Design the piston that drives the jaws of a small gripper. Measure from the cylinder's rear end wall.

The front wall is at 26.5 and the stroke must be 7.4, ended by the piston on both walls. The bore is Ø32 from 6.5 upward and Ø33 near the rear wall. Two ports of Ø5 open into its side, centred at 2.5 and 23.5. Both must stay open at the ends of the stroke.

A hard stem of Ø7.94 comes through the front wall. With the piston fully forward, its end stands 3 mm out of that wall, into the cylinder. It has an M4 thread on its axis, 8 deep. The piston has to be joined to it from the rear. A ring magnet, 30 x 20 x 3, rides along for sensing from outside.

At 7 bar the force is 563 N forward and 528 N back, and air must not leak past or through. 200 a year.

The two walls and the stroke fix the length: 26.5 - 7.4 = 19.1 mm. I turn it from 6061-T6, which keeps the moving mass low.

A Ø14 boss at each end meets the wall. Between them the skirt is only 7 high, starting 5 from the rear. With the piston back, the skirt begins where the rear port ends. With it forward, the skirt stops at 19.4, short of the front port's edge at 21. So the air always has a way in.

The groove, Ø27.6 x 3, takes an X-ring of 2.62 cord with 16% squeeze. The magnet sits on a Ø19.9 seat in front of the skirt and is glued.

A socket 3 deep centres the stem. The M4 bolt comes from the rear in a Ø8 counterbore, 8 deep, with room for a sealing washer that closes the way through the bolt hole.

The model, in FreeCAD:

```python
"""Piston. Its two bosses end the stroke and keep the skirt off the ports.

z = 0 is the piston's rear face, which lies on the cylinder's rear end wall when the piston is back.
BODY_Z and PISTON_Z are heights in the whole gripper; BORE_H counts from the body's rear face, REAR_SPIGOT_H behind that wall.
"""

import FreeCAD as App
import Part
from FreeCAD import Vector

CLEAR = {2.5: 2.9, 3: 3.4, 4: 4.5}  # ISO 273 clearance holes
EDGE = 0.5
BODY_Z = 89.5
BORE_D, BORE_H = 32, 30.5
STEM_D = 8
REAR_SPIGOT_H = 4
STROKE = 7.4
PISTON_Z = BODY_Z + REAR_SPIGOT_H + STROKE
PISTON_H = BODY_Z + BORE_H - PISTON_Z
PISTON_D, BOSS_D, SKIRT_FROM, SKIRT_H = 31.8, 14, 5, 7
XRING_GROOVE_D = 27.6
XRING_GROOVE_W = 3
MAGNET_BORE = 20
MAGNET_T = 3
SOCKET_R = (STEM_D - 0.03) / 2
SOCKET_DEPTH = 3
BOLT = 4
BOLT_CBORE_D = 8
BOLT_CBORE_H = 8


def half_section(points):
    """A face in radius and height, to be revolved about z."""
    corners = [Vector(r, 0, z) for r, z in points]
    return Part.Face(Part.makePolygon(corners + corners[:1]))


SKIRT_TO, MAGNET_SEAT_R = SKIRT_FROM + SKIRT_H, (MAGNET_BORE - 0.1) / 2
PISTON_FRONT = [(BOSS_D / 2 - EDGE, PISTON_H), (BOSS_D / 2, PISTON_H - EDGE), (BOSS_D / 2, SKIRT_TO + MAGNET_T + EDGE), (MAGNET_SEAT_R - EDGE, SKIRT_TO + MAGNET_T + EDGE),
                (MAGNET_SEAT_R, SKIRT_TO + MAGNET_T), (MAGNET_SEAT_R, SKIRT_TO), (PISTON_D / 2 - EDGE, SKIRT_TO), (PISTON_D / 2, SKIRT_TO - EDGE)]
PISTON_REAR = [(BOSS_D / 2 - EDGE, 0), (BOSS_D / 2, EDGE), (BOSS_D / 2, SKIRT_FROM), (PISTON_D / 2 - EDGE, SKIRT_FROM), (PISTON_D / 2, SKIRT_FROM + EDGE)]


def groove(inner_d, outer_d, middle, width):
    return half_section([(inner_d / 2, middle - width / 2), (outer_d / 2, middle - width / 2), (outer_d / 2, middle + width / 2), (inner_d / 2, middle + width / 2)])


piston = half_section([(0, PISTON_H), *PISTON_FRONT, *PISTON_REAR[::-1], (0, 0)]).revolve(Vector(0, 0, 0), Vector(0, 0, 1), 360)
piston = piston.cut(groove(XRING_GROOVE_D, BORE_D, SKIRT_FROM + SKIRT_H / 2, XRING_GROOVE_W).revolve(Vector(0, 0, 0), Vector(0, 0, 1), 360))
piston = piston.cut(Part.makeCylinder(SOCKET_R, SOCKET_DEPTH, Vector(0, 0, PISTON_H - SOCKET_DEPTH)))
piston = piston.cut(Part.makeCone(SOCKET_R, SOCKET_R + 0.3, 0.3, Vector(0, 0, PISTON_H - 0.3)))
piston = piston.cut(Part.makeCylinder(CLEAR[BOLT] / 2, PISTON_H))
piston = piston.cut(Part.makeCylinder(BOLT_CBORE_D / 2, BOLT_CBORE_H))

result = piston
Part.show(result)
```
